In a syringe pump, a lead screw moves a slider that works the plunger through an arm. Design the slider. Its datum is the upright screw's axis.

- Two 10 mm rods stand 22 mm left and right of the screw. They take ball bushes 19 mm across and 55 mm long.
- The screw's plastic nut has a 10.2 mm body and a flange 3.5 mm thick, with two M3 screws 16 mm apart, in line with the rods.
- The syringe stands 48 mm in front of the screw. Thrust there is up to 250 N either way.
- The plunger arm comes through a slot in a plate whose rear face is 22 mm in front of the screw. It is held by two M4 screws, one above the other, 10 mm apart.
- A sensor flag goes on the rear, with two M3 screws.
- Stroke 60 mm, between end blocks 126 mm apart.
- Stay within 23 mm behind the screw.
- 60 a year.

Thrust 48 mm off the screw tilts the slider with 250 x 0.048 = 12 N m. The long bushes take this, so their bores must be parallel. I mill the slider from 6061-T6 and make both bush bores and the nut's hole in one holding; it is then anodised.

The body is 68 x 35 x 40 mm. The bushes are bonded in over its 40 mm height and stand 15 mm out at the top. With 60 mm of stroke they use 115 of the 126 mm between the end blocks.

The front face lies 21 mm from the screw and clears the plate by 1 mm. The rear lies 14 mm behind it, which leaves 4.5 mm of metal behind the bushes. Outside them 2.5 mm remains.

The nut's M3 threads are in the top. The arm's two M4 threads are in the upper half of the front, and the flag's M3 threads are at the rear, between nut and bush.

The model, in OpenSCAD:

```openscad
// Pump slider.

$fn = 96;
eps = 0.01;

// Rotations that point the z axis each way
BACK = [-90, 0, 0];
FRONT = [90, 0, 0];
DOWN = [180, 0, 0];

SIDES = [-1, 1];
PITCH = [[3, 0.5], [4, 0.7]];  // thread diameter, pitch
FLAG_T = 1.5;
FACE_Y = -41;
PUMP_T = 8;
PUMP_BACK = FACE_Y + PUMP_T;
STROKE = 60;
PUMP_AXIS_Y = -11;
PUMP_BLOCK_W = 68;
PUMP_BLOCK_T = 10;
LOWER_BLOCK_Z = 380;
ROD_OFF = 22;
BUSH_D = 19;
SLIDER_Z = LOWER_BLOCK_Z + PUMP_BLOCK_T + STROKE;
SLIDER_H = 40;
SLIDER_REAR = 3;
PUMP_NUT_D = 10.2;
PUMP_NUT_CIRCLE = 16;
PUMP_NUT_FLANGE_T = 3.5;
PUSHER_SCREW_ZS = [474.5, 484.5];

// A block between three pairs of faces.
module block(x, y, z) {
    translate([x[0], y[0], z[0]])
        cube([x[1] - x[0], y[1] - y[0], z[1] - z[0]]);
}

module bore(point, way, diameter, depth) {
    translate(point)
        rotate(way)
            cylinder(d = diameter, h = depth);
}

// A thread that runs so many pitches past the screw's tip.
module tapped_hole(seat, way, d, length, past = 3) {
    bore(seat, way, d, length + past * lookup(d, PITCH));
}

module slider() {
    difference() {
        block([-PUMP_BLOCK_W / 2, PUMP_BLOCK_W / 2],
              [PUMP_BACK + 1 - PUMP_AXIS_Y, SLIDER_REAR - PUMP_AXIS_Y],
              [0, SLIDER_H]);

        // Pump nut
        bore([0, 0, SLIDER_H + eps], DOWN, PUMP_NUT_D, SLIDER_H + 2 * eps);

        // Rod bushes
        for (s = SIDES)
            bore([s * ROD_OFF, 0, SLIDER_H + eps], DOWN, BUSH_D, SLIDER_H + 2 * eps);

        // Pump nut screws
        for (s = SIDES)
            tapped_hole([s * PUMP_NUT_CIRCLE / 2, 0, SLIDER_H + PUMP_NUT_FLANGE_T], DOWN, 3, 10);

        // Plunger arm screws
        for (z = PUSHER_SCREW_ZS)
            tapped_hole([0, FACE_Y + 4 - PUMP_AXIS_Y, z - SLIDER_Z], BACK, 4, 12);

        // Pump flag screws
        for (z = [16, 26])
            tapped_hole([-10, SLIDER_REAR + FLAG_T - PUMP_AXIS_Y, SLIDER_H - z], FRONT, 3, 6);
    }
}

slider();
```
